A drone's camera unit hangs from the belly by hooks, which engage as it slides backward. This lever pushes it home and keeps it there. The datum is the pivot, with y toward the camera unit and angles counted from x, anticlockwise from above.

- Pivot: a bush 4.5 mm across and 7.5 mm long, under the belly's flat face. Below the lever it also holds a silicone washer, 3 mm thick, that must be squeezed by 0.7 mm.
- Camera unit: a rubber buffer 12 mm wide, with its free face at y = 10.1. Squeezing it by 1.1 mm gives the 20 N we need. To come off, the unit moves 5.4 mm toward you.
- Belly: a curved stop lug, 6.5 mm from the pivot, from 180° to 230° between the centres of its round ends, 2.4 mm wide, standing down 2 mm.

A quarter turn anticlockwise releases it. A cold thumb works it, and the crew should see at once when it is open. It must not shake loose. 300 a year.

The squeeze and the bore's play set the cam: 10.1 + 1.1 + 0.15 = 11.35 mm from the pivot to its tip. The tip is a flat 4.4 mm wide. To leave it, the lever must ride over a corner 11.56 mm out and squeeze the buffer by 0.2 mm more, so it rests in a shallow valley and vibration does not turn it. The silicone washer adds friction.

The bush sets the thickness: 7.5 mm less the washer's 2.3 mm leaves 5.2 mm. The bore is 4.8 mm, for an easy turn. But that play lets the buffer push the lever back by 0.15 mm. A cam of 11.2 mm would then squeeze the buffer by only 0.95 mm and give about 17 N, not the 20 N we need, so the cam is 0.15 mm longer.

Opened by 90°, the lever reaches only 3.9 mm toward the buffer. That leaves 6.2 mm for the unit's 5.4 mm of travel. The handle, 22 mm long, lies sideways when locked and points straight forward when open, which shows at a glance.

A curved slot in the top, 2.8 mm wide and 2.3 mm deep, runs over the belly's lug and stops both ends of the turn. For 300 a year I print it in PA12 powder and tumble it smooth for the thumb.

The part in OpenSCAD (millimetres):

```openscad
// Payload lever.

$fn = 96;

LEVER_CAM = 11.35;  // with 0.15 for the play on the bush, which the buffer takes up
LEVER_T = 5.2;
LEVER_TURN = 90;
LEVER_LUG_R = 6.5;
LEVER_LUG_ARC = 50;
LEVER_LUG_W = 2.4;
LEVER_BUSH_D = 4.5;
eps = 0.01;

function polar(r, a) = r * [cos(a), sin(a)];

// A stop lug, or the slot in which it runs.
module arc_bar(r, middle, span, width, h0, h1) {
    start = middle - span / 2;
    end = middle + span / 2;
    n = $fn / 2;
    translate([0, 0, h0])
        linear_extrude(h1 - h0)
            polygon(concat(
                [for (i = [0 : n]) polar(r + width / 2, start + span * i / n)],
                [for (i = [1 : n - 1]) polar(r, end) + polar(width / 2, end + 180 * i / n)],
                [for (i = [0 : n]) polar(r - width / 2, end - span * i / n)],
                [for (i = [1 : n - 1]) polar(r, start) + polar(width / 2, start + 180 + 180 * i / n)]
            ));
}

module lever() {
    difference() {
        linear_extrude(LEVER_T) {
            circle(3.9);
            polygon([
                [3, 0], [3, LEVER_CAM - 0.6], [2.2, LEVER_CAM], [-2.2, LEVER_CAM],
                [-6, 6.5], [-10, 2], [-22, 3], [-22, -0.5],
                [-9, -2.5], [-8.5, -9], [1, -9], [3, -3]
            ]);
        }
        translate([0, 0, -eps])
            cylinder(d = LEVER_BUSH_D + 0.3, h = LEVER_T + 2 * eps);
        arc_bar(LEVER_LUG_R, 180 + (LEVER_LUG_ARC - LEVER_TURN) / 2,
                LEVER_LUG_ARC + LEVER_TURN - 3, LEVER_LUG_W + 0.4,
                LEVER_T - 2.3, LEVER_T + eps);
    }
}

lever();
```
